We need a bearing pad between a cast bearing box and the plate above it. Measured from the axle, the box's foot faces up at 155 mm and the plate's underside lies at 173 mm. The foot is 90 mm wide and runs from 70 mm inboard to 220 mm outboard. Along its middle is a groove 44 mm wide and 4 mm deep. An M24 stud rises from the foot 185 mm outboard and passes through a 28 mm hole in the plate.

The box presses up with at most 52 kN and pushes sideways along the axle with up to 9 kN. The stud should not have to take that side push. The plate belongs to a welded frame that is not machined; the pad is lined up on the finished wheel before it is fixed for good. Yearly need: 320.

Since the frame is not machined, the pad has to supply the true face. It is sawn from S235 flat bar, which welds readily to the plate, and then milled.

The body is 280 × 90 mm and 18 mm thick, which fills the gap between foot and plate. A tongue 43.6 mm wide and 3.7 mm high enters the foot's groove with 0.2 mm a side. It stays 0.3 mm off the groove's floor, so the load rests on the shoulders: 52,000/((90 − 44) × 280) = 4.0 MPa.

The tongue takes the side push. Less its 1 mm chamfer, it has 2.7 mm of flat flank, and 9,000/(2.7 × 280) = 12 MPa.

The stud hole is 28 mm, like the plate's. That leaves 2 mm each way for setting the pad to the wheel before welding. The hole lies wholly within the tongue, so it takes nothing from the shoulders.

CAD program (CadQuery, mm):

```python
"""Top pad, drawn upside down: z = 0 lies against the plate, and the tongue points to +z. x is measured outboard from the axle."""

import cadquery as cq

BOX_RIM_R = 200
BOX_RIM_OFF = 20
GROOVE_W, GROOVE_DEPTH = 44, 4  # the pad's tongue takes the side thrust
STUD_HOLE = 28  # ISO 273 coarse, as the pads are set to the wheels before they are welded
TOP_STUD = 185
PAD_T, PAD_W, PAD_HEEL = 18, 90, 60
TONGUE_W, TONGUE_H = GROOVE_W - 0.4, GROOVE_DEPTH - 0.3

end = BOX_RIM_OFF + BOX_RIM_R
stud = TOP_STUD

top = PAD_T + TONGUE_H
piece = (
    cq.Workplane("YZ")
    .workplane(offset=-PAD_HEEL)
    .moveTo(0, 0)
    .lineTo(PAD_W / 2, 0)
    .lineTo(PAD_W / 2, PAD_T)
    .lineTo(TONGUE_W / 2, PAD_T)
    .lineTo(TONGUE_W / 2, top - 1)
    .lineTo(TONGUE_W / 2 - 1, top)
    .lineTo(0, top)
    .mirrorY()
    .extrude(PAD_HEEL + end)
)
hole = cq.Workplane("XY").center(stud, 0).circle(STUD_HOLE / 2).extrude(top)

result = piece.cut(hole).clean()
```
